A thin control servo lies flat in a drone's wing or tail panel, just inside the skin, and must come out from outside for service. Design the part that holds it there.

Datum is the servo's output axis; x points forward and y along that axis. The skin's outer face is 6.7 mm below it. The case fills x -22.5 to 7.5 and y -39 to -3.5, and is 10 mm thick about the axis. Its two lugs, 6 mm wide and 1.5 thick, sit at x -26 and 11, y -21, and take 2.2 mm tapping screws. A 17 mm arm swings at y = 0, reaches out through a slot in the cover and drives a rod that lies outside.

The skin's opening is 49.3 × 63.3 mm, centred on x -7.5, y -20. A flat cover, 46.6 × 60.6 × 1.5 mm, closes it flush with four 2.2 mm screws on 39 × 53 mm. Peak torque is 1.05 N m. Two per aircraft, 300 a year.

The servo's peak torque of 1.05 N m acts on lugs 37 mm apart, so each sees about 28 N, and the arm adds a rod force of 62 N. The frame passes this into a skin about 1 mm thick, so it needs a wide bond. I give it a flange of 57 × 71 mm, 1.6 mm thick, that glues to the skin's inside.

A 1 mm lip stands 1.5 mm out through the opening. It places the frame, covers the cut edge of the skin and surrounds the cover.

The servo goes in from outside. Its lugs meet two blocks that leave more than 5 mm of plastic for the screws, and four 6 mm posts take the cover's. All pilot holes are 1.7 mm. The pocket has 0.2 mm of play on three sides of the case and runs on to y = 0 at the fourth, and a second cut-out clears the arm. So many small features on a thin plate, 300 times a year, suit sintered PA12.

The model, in build123d:

```python
"""Left servo frame."""

from functools import cache
from build123d import *

SLIP = 0.2  # play in slots and sockets
CUT = Mode.SUBTRACT


def rod(d, start, end):
    """A round bar or bore from point to point."""
    way = Vector(end) - Vector(start)
    return Solid.make_cylinder(d / 2, way.length, Plane(origin=start, z_dir=way))


def slab(xs, ys, zs):
    """A block between two values on each axis."""
    return Solid.make_box(abs(xs[1] - xs[0]), abs(ys[1] - ys[0]), abs(zs[1] - zs[0]), Plane(origin=(min(xs), min(ys), min(zs))))


def corners(x, y):
    return [(i * x, j * y) for i in (1, -1) for j in (1, -1)]


SERVO_X = (-22.5, 7.5)
SERVO_Y = (-39, -3.5)
SERVO_LUGS, LUG_T = [(-26, -21), (11, -21)], 1.5
BAY_CENTRE, BAY_SIZE, BAY_FLANGE, BAY_SEAT, COVER_T = (-7.5, -20), (49, 63), 4, 5.3, 1.5
COVER_SCREWS = [(BAY_CENTRE[0] + x, BAY_CENTRE[1] + y) for x, y in corners(19.5, 26.5)]
PILOT = 1.7


@cache
def make_left_servo_frame():
    with BuildPart() as frame:
        with BuildSketch(Plane.XY.offset(-BAY_SEAT)), Locations(BAY_CENTRE):
            RectangleRounded(BAY_SIZE[0] + 2 * BAY_FLANGE, BAY_SIZE[1] + 2 * BAY_FLANGE, 6)
        extrude(amount=1.6)
        with BuildSketch(Plane.XY.offset(-BAY_SEAT)), Locations(BAY_CENTRE):  # the lip that is bonded in the skin
            RectangleRounded(*BAY_SIZE, 4)
            RectangleRounded(BAY_SIZE[0] - 2, BAY_SIZE[1] - 2, 3, mode=CUT)
        extrude(amount=-COVER_T)
        add([rod(6, (x, y, -BAY_SEAT), (x, y, 2)) for x, y in COVER_SCREWS])
        add([slab((x - 4.8, x + 4.8), (y - 5, y + 5), (-BAY_SEAT, 6)) for x, y in SERVO_LUGS])
        add(slab((SERVO_X[0] - SLIP, SERVO_X[1] + SLIP), (SERVO_Y[0] - SLIP, 0), (-BAY_SEAT, 9)), mode=CUT)
        add(slab((-12, 9), (SERVO_Y[1], 2.5), (-BAY_SEAT, 9)), mode=CUT)
        add([slab((x - 3.6, x + 3.6), (y - 3.5, y + 3.5), (-BAY_SEAT, LUG_T / 2)) for x, y in SERVO_LUGS], mode=CUT)
        add([rod(PILOT, (x, y, -9), (x, y, 9)) for x, y in COVER_SCREWS + SERVO_LUGS], mode=CUT)
    return frame.part


result = make_left_servo_frame()
```
